Under a quadcopter's belly five soft mounts carry a plate, and the plate carries the mapping camera or another instrument. Datum: a point on the aircraft's centreline; x across, y rearward.

- Mounts: M4 screws at (±24, −14), (±24, −48) and (0, −75), with round seats of 15 mm on the plate.
- Camera posts: M3 at (±44, −92) and (±44, −2).
- A safety wire of 1.5 mm passes through at (0, −64).
- Payload up to 2.5 kg, hence 25 N, hanging from the posts.
- Each gram shortens the flight.
- Outdoors, in the propellers' wash.
- 120 a year.

All the interfaces lie in one plane, so this is a flat plate: 2 mm phenolic laminate, routed to shape. It is light, and the yearly number needs no tool.

The posts stand at the corners of an 88 × 90 mm rectangle and the mounts lie inside it. I therefore draw the outline as a body with four short arms. Between them the sides step in to x = ±36, which leaves 4.5 mm beyond the mounts' seats.

Three windows take out material that carries little: one of 26 × 50 mm between the four rear mounts, and two of 18 × 22 mm beside the front one. Each seat keeps at least 3.5 mm of plate to the nearest window. The bridge between the large window and the front mount has room for the wire's 3.2 mm hole.

Mount holes are 4.5 mm and post holes 3.2 mm. All inner corners are rounded, as a router leaves them.

The model, in CadQuery:

```python
"""Payload plate."""

import cadquery as cq

PLATE_T = 2
CLEAR = {2: 2.4, 2.5: 2.9, 3: 3.4, 4: 4.5}  # clearance holes
DAMPERS = [(24, -14), (-24, -14), (24, -48), (-24, -48), (0, -75)]
TETHER_HOLE = (0, -64)
CAMERA_POSTS = [(44, -92, 6), (-44, -92, 6), (44, -2, 20), (-44, -2, 20)]  # x, y, length


def mirrored(half):
    """The points of an outline's +x half, completed."""
    return [*half, *[(-x, y) for x, y in reversed(half)]]


def window(x, y, width, length, radius=3):
    return cq.Workplane("XY").center(x, y).rect(width, length).extrude(PLATE_T).edges("|Z").fillet(radius)


(x, front, _), rear = CAMERA_POSTS[0], CAMERA_POSTS[2][1]
half = [(x + 5, front - 5), (x + 5, front + 8), (x - 8, front + 24), (x - 8, rear - 24), (x + 5, rear - 8), (x + 5, rear + 5)]

result = (
    cq.Workplane("XY")
    .polyline(mirrored(half))
    .close()
    .extrude(PLATE_T)
    .edges("|Z")
    .fillet(4)
    .cut(window(0, -33, 26, 50, 5))
    .cut(window(23, -76, 18, 22))
    .cut(window(-23, -76, 18, 22))
    .faces(">Z")
    .workplane(origin=(0, 0, PLATE_T))
    .pushPoints([p[:2] for p in CAMERA_POSTS] + [TETHER_HOLE])
    .hole(3.2)
    .pushPoints(DAMPERS)
    .hole(CLEAR[4])
)
```
